The insulator of a pole-mounted fuse cutout has a glass-epoxy core rod. Each end of it needs a fitting to which a steel arm is screwed. Depths count from the face under the arm.

- Rod: 36 mm in diameter, its end 15 mm deep. The joint must hold for decades outdoors.
- Arm: a flat pad 64 mm across, with four M6 screws on a 48 mm circle. They reach up to 10.5 mm into the fitting.
- Silicone is injected round the fitting from 6 mm deep onward. It is 66 mm outside down to 33 mm, then 57 mm, and must be at least 3 mm thick.
- No water may find a way to the rod through the fitting.
- Load: when the falling fuse holder meets its stop, about 140 N·m bends the joint (an estimate, to be tested).
- 4,800 a year, two in each cutout.

This is a socket for the rod with a solid, threaded head. Cut from 64 mm bar, 60 mm long, it would lose over half of its steel as chips. At 4,800 a year a forging die is the better way, followed by turning, drilling and tapping.

The socket slides on at 36.4 mm. Dies then close a 36 mm band of the barrel to 35.92 mm, tight on the rod. Mild steel takes this squeeze without cracking. Along that band, 140 N·m becomes two side forces some 24 mm apart, about 5.8 kN each.

The top 15 mm is solid and the screw holes are blind, so no water passes. Threads are 12 mm deep for 10.5 mm of screw. The head is 60 mm across and reaches 20 mm down, which leaves 3 mm of steel outside the threads and 5 mm below the drilled holes. Under it the barrel narrows to 48 mm to make room for rubber. A 64 mm rim carries the arm's whole pad and ends the silicone.

The cap is galvanised before crimping.

CAD program (CadQuery, mm):

```python
"""End cap."""

import cadquery as cq

HALF = 398
ROD_D, ROD_HALF = 36, HALF - 15
SLIP_BORE, CRIMP_BORE, CRIMP_D = ROD_D + 0.4, ROD_D - 0.08, 47.6  # the fittings slide on, and dies close bands of their barrels
PAD_D, RIM_H = 64, 6
HEAD_D, HEAD_H, BARREL_D, END_CAP_H = 60, 20, 48, 60  # end cap under the rubber
PAD_CIRCLE, PAD_TAP, PAD_DRILL = 48, 12, 15
END_BAND = 36


def crimp(fitting, length, *starts):
    for z in starts:
        band = cq.Workplane("XY", origin=(0, 0, z))
        fitting = fitting.cut(band.circle(BARREL_D / 2).extrude(length))
        fitting = fitting.union(band.circle(CRIMP_D / 2).circle(CRIMP_BORE / 2).extrude(length))
    return fitting


crimped = True

cap = cq.Workplane("XY").circle(PAD_D / 2).extrude(-RIM_H)
for d, h in (HEAD_D, HEAD_H), (BARREL_D, END_CAP_H):
    cap = cap.union(cq.Workplane("XY").circle(d / 2).extrude(-h))
cap = cap.cut(
    cq.Workplane("XY", origin=(0, 0, ROD_HALF - HALF)).circle(SLIP_BORE / 2).extrude(-END_CAP_H)
)
for d, depth in (6, PAD_TAP), (5, PAD_DRILL):  # M6
    cap = cap.cut(
        cq.Workplane("XY").polarArray(PAD_CIRCLE / 2, 0, 360, 4).circle(d / 2).extrude(-depth)
    )

result = crimp(cap, END_BAND, -END_CAP_H) if crimped else cap
```
